This beam lies across one end of a 1,250 kg woodworking machine and passes half its weight, 6.1 kN, to two levelling feet. Measured from the beam's middle, the feet stand at ±516 mm, on brackets that put them 35 mm outside its outer side. Three floor beams, 80 mm wide and 120 mm high, butt against its inner side at -547, -273 and +547 mm. Two uprights stand on top: 120 x 80 mm at -457 and 50 x 80 mm at -288. Its ends take 3 mm caps, and the length over them is 1,174 mm. It works in a dry, dusty workshop; 600 are needed a year.

The feet stand outside the beam, so it is twisted as well as bent, and that calls for a closed section. I take S235 tube, 80 x 120 x 4 mm, on edge: it matches the floor beams' height, and its top is as wide as both uprights are deep. The 8 mm corner radii leave 64 mm of that top flat, so the welds along the uprights' inner and outer sides must fill the groove over each corner.

With the whole 6.1 kN at mid-span, the moment is 6,130 x 1,032 / 4 = 1.58 kN m. A section modulus of about 49 cm³ gives 32 MPa, and the sag is 0.2 mm. Stiffness matters more than strength here, so I don't go thinner.

The tube is sawn square to 1,168 mm, which leaves 3 mm at each end for the caps. There are no holes: every neighbour is welded on, and the beam is painted with the frame.

CAD program (CadQuery, mm):

```python
"""End beam."""

import cadquery as cq


def size(span):
    return span[1] - span[0]


BEAM_W, BEAM_H, BEAM_WALL, END_CAP = 80, 120, 4, 3
BASE_X = (-226, 948)


def tube(width, height, wall, length):
    """Rectangular hollow section to EN 10219."""
    outer = cq.Workplane("XY").box(length, width, height).edges("|X").fillet(2 * wall)
    bore = (
        cq.Workplane("XY")
        .box(length, width - 2 * wall, height - 2 * wall)
        .edges("|X")
        .fillet(wall)
    )
    return outer.cut(bore)


result = tube(BEAM_W, BEAM_H, BEAM_WALL, size(BASE_X) - 2 * END_CAP)
```
